- Left of two upright plates, 28 mm apart inside, holding a model helicopter's shafts, servos and boom. Datum (x, z): aft of rotor shaft, above ground.
- M3 block screws: x ±12 at z 180, 245, 280; x -51±13.5 at 237, 257; x -51±8.5 at 265.5; x 52±8.5 at 191.5, 238.5.
- M3 boom screws: x 79, 140 at z 211±14.5; locator (76, 211).
- Other 3 mm screws: (-171, 178), (-171, 240), (119, 176), (10, 266), (68, 280), (-37, 280), (-25, 280), (82, 283), (100, 283).
- Lower frame, with engine and skids: 9 mm outside this plate, on the screws at (±12, 180), (-171, 178) and (119, 176).
- Gears: 92.2 across, z 209–219; 88 across, z 224–230. They leave sideways, shaft drawn, with their hubs: 13 across at z 184–185, 14.5 at z 185–194, 26 at z 194–211, and 22, or 20 over its flats, at z 230–240. The sleeve inside them spans z 184–241.
- Clutch drum: 49 across at x -51, z 192–206. Fan housing below z 187, from x -156 to -21 where it crosses the plates.
- Servos 40 x 20, holes 48 x 10: outputs (-90, 218), body forward; (67, 266), body aft. Tail servo's horn turns at (95, 176).
- Cable grommet: 17 mm, (-152, 215).
- Rotor pulls 290 N up or down, shared by both plates.
- 300 yearly.

Everything here lies in one plane, so the piece is a flat plate: 1.5 mm 7075, cut by laser with no tooling. Its edges are then broken on the router, because cables run past them, and it is anodised.

The gears are far wider than the 28 mm between the plates, so they need a slot. It is 94 mm long, which leaves 0.9 mm at the larger gear's tips as it slides out, and it opens downward ahead of the shaft to clear the clutch drum. Gates above and below it, 22 and 16 mm wide, let the gears pass sideways with their hubs and sleeve. The upper hub is 22 mm across too, so its flats, 20 mm apart, must face fore and aft as it passes.

Most screws get 3.4 mm holes. The countershaft's blocks and the boom's locator get 3.1, because they set how deep gears mesh. The servo windows are 41.6 x 21.6 mm, 0.8 mm clear all round.

If one bearing block takes the whole 290 N, its four screws carry 73 N each, which bears on 3 x 1.5 mm with 16 MPa.

CAD program (FreeCAD, mm):

```python
"""Left upper frame, drawn lying flat: y is the height above ground, and the thickness runs outward from the inner face."""

import math

import FreeCAD as App
import Part
from FreeCAD import Vector

CLEAR_M3 = 3.4
CLOSE_M3 = 3.1
SERVO_BODY = (40, 20)
SERVO_AXIS = 10
SERVO_HOLES = [(SERVO_AXIS + i * 24, j * 5) for i in (-1, 1) for j in (-1, 1)]  # 48 x 10
BOOM_Z = 211
THIN_PLATE = 1.5
FRAME_TOP = 284
UPPER_OUTLINE = [(-18, 167), (128, 167), (131, 184), (149, 191), (149, 228), (134, 248), (112, 288), (56, 288), (48, FRAME_TOP), (-66, FRAME_TOP),
                 (-134, 277), (-182, 250), (-182, 170), (-160, 170), (-160, 191), (-78, 191), (-78, 206.5), (-47, 206.5), (-47, 232), (47, 232),
                 (47, 206), (14, 206), (14, 190), (-18, 190)]  # x aft of the shaft, z above ground
BOOM_WINDOWS, BOOM_WINDOW_HEIGHT = {1: (69, 127), -1: (86, 127)}, 20  # from x, to x
BOOM_SLOT = (104, 200, 28, 12)  # x, z, length, height: opens each window below the boom
SPARE_HOLES = [(133, 202), (135, 234)]
GEAR_GATE = [(16, 183.5, 200), (22, 225, 241.5)]  # width, from z, to z: with the shaft drawn, the main gears slide out sideways
CABLE_WAY, CABLE_WAY_D = (-152, 215), 17
FRAME_TIES = [(-171, 178), (119, 176)]  # the upper and lower frames are screwed together here
NOSE_TIE = (-171, 240)
PINION_TEETH = 11
MAIN_TEETH = 91
TAIL_GEAR_TEETH, COUNTER_TEETH = 86, 18
ENGINE_X = -(PINION_TEETH + MAIN_TEETH) / 2
COUNTER_X = (TAIL_GEAR_TEETH + COUNTER_TEETH) / 2
MITRE_BACK = 16
MAIN_BLOCK, SMALL_BLOCK, CLUTCH_BLOCK = (32, 8, 12), (25, 7, 8.5), (34, 8, 13.5)
CLUTCH_TOWER = 28
LOWER_BLOCK_Z, MIDDLE_BLOCK_Z, TOP_BLOCK_Z = 176, 241, 276
COUNTER_BLOCK_Z, STARTER_BLOCK_Z, CLUTCH_BLOCK_Z = (188, 235), 262, 233
SWASH_R = 44
GUIDE_SCREWS = (-37, -25)
CRANK_PIVOT = (10, 266)
CRANK_INPUT = 28
CYCLIC_X = -90
CYCLIC_HORN = 20
REAR_HORN = 23
TAIL_SERVO = (95, 176)
GYRO_X = 91
GYRO_Z = 288
GYRO_SCREWS = 9
CLAMP_X = (79, 140)
CLAMP_BOLT = 14.5
PLUG_SCREW = 8
LOCATOR = MITRE_BACK + PLUG_SCREW  # from each apex to the screw that sets the depth of mesh and keys the boom
CANOPY_POSTS = [(-194, 98, 63.5), (68, 280, 67.5)]  # x, z, y of the pad


def rounded(points, radius):
    """A polygon with round corners."""
    corners = [Vector(x, y, 0) for x, y in points]
    arcs = []
    for i, corner in enumerate(corners):
        back = (corners[i - 1] - corner).normalize()
        ahead = (corners[(i + 1) % len(corners)] - corner).normalize()
        half = back.getAngle(ahead) / 2
        reach = radius / math.tan(half)
        middle = corner + (back + ahead).normalize() * (radius / math.sin(half) - radius)
        arcs.append((corner + back * reach, middle, corner + ahead * reach))
    edges = []
    for i, (start, middle, end) in enumerate(arcs):
        edges.append(Part.LineSegment(arcs[i - 1][2], start).toShape())
        edges.append(Part.Arc(start, middle, end).toShape())
    return Part.Face(Part.Wire(edges))


def window(x, z, length, height, radius):
    """Cutter for a window with round corners, centred on x, z."""
    u, v = length / 2, height / 2
    face = rounded([(x - u, z - v), (x + u, z - v), (x + u, z + v), (x - u, z + v)], radius)
    return face.translated(Vector(0, 0, -1)).extrude(Vector(0, 0, THIN_PLATE + 2))


def holes(points, diameter):
    """Cutters for round holes."""
    return [Part.makeCylinder(diameter / 2, THIN_PLATE + 2, Vector(x, z, -1)) for x, z in points]


def servo_opening(x, z, along):
    """Cutters for a servo's window and screw holes; along: the way its body lies from the output."""
    body = window(x + along * SERVO_AXIS, z, SERVO_BODY[0] + 1.6, SERVO_BODY[1] + 1.6, 1.6)
    return [body] + holes([(x + along * u, z + v) for u, v in SERVO_HOLES], 3.2)


def gear_gate():
    return [window(0, (bottom + top) / 2, width, top - bottom, 3) for width, bottom, top in GEAR_GATE]


def block_holes(x, z, size):
    return [(x + s * size[2], z + size[1] / 2) for s in (-1, 1)]


CLUTCH_LEVELS = (0, CLUTCH_TOWER - CLUTCH_BLOCK[1])
STACK_HOLES = block_holes(0, LOWER_BLOCK_Z, MAIN_BLOCK) + FRAME_TIES
BLOCK_HOLES = [*block_holes(0, MIDDLE_BLOCK_Z, MAIN_BLOCK), *block_holes(0, TOP_BLOCK_Z, MAIN_BLOCK),
               *(p for z in CLUTCH_LEVELS for p in block_holes(ENGINE_X, CLUTCH_BLOCK_Z + z, CLUTCH_BLOCK)),
               *block_holes(ENGINE_X, STARTER_BLOCK_Z, SMALL_BLOCK), NOSE_TIE]
COUNTER_HOLES = [p for z in COUNTER_BLOCK_Z for p in block_holes(COUNTER_X, z, SMALL_BLOCK)]
PLASTIC_HOLES = [(x, FRAME_TOP - 4) for x in GUIDE_SCREWS] + [(GYRO_X + s * GYRO_SCREWS, GYRO_Z - 5) for s in (-1, 1)]
CLAMP_HOLES = [(x, BOOM_Z + s * CLAMP_BOLT) for x in CLAMP_X for s in (-1, 1)]
CYCLIC_Z = {s: CRANK_PIVOT[1] - CRANK_INPUT + s * CYCLIC_HORN for s in (1, -1)}
side = -1

frame = rounded(UPPER_OUTLINE, 3).extrude(Vector(0, 0, THIN_PLATE))

front, rear = BOOM_WINDOWS[side]
cutters = [window((front + rear) / 2, BOOM_Z, rear - front, BOOM_WINDOW_HEIGHT, 7),
           window(*BOOM_SLOT, 2)]
cutters += gear_gate()
cutters += holes([CABLE_WAY], CABLE_WAY_D)
cutters += holes([*STACK_HOLES, *BLOCK_HOLES, *PLASTIC_HOLES, *CLAMP_HOLES, *SPARE_HOLES, CRANK_PIVOT, CANOPY_POSTS[1][:2]], CLEAR_M3)
cutters += holes([*COUNTER_HOLES, (COUNTER_X + LOCATOR, BOOM_Z)], CLOSE_M3)
cutters += servo_opening(CYCLIC_X, CYCLIC_Z[side], -1)
# rear swash servo, and the notch for the tail servo
cutters += servo_opening(SWASH_R + REAR_HORN, CRANK_PIVOT[1], 1)
cutters.append(window(TAIL_SERVO[0] + 3, TAIL_SERVO[1] - 1, 32, 30, 3))

result = frame.cut(cutters).removeSplitter()
Part.show(result)
```
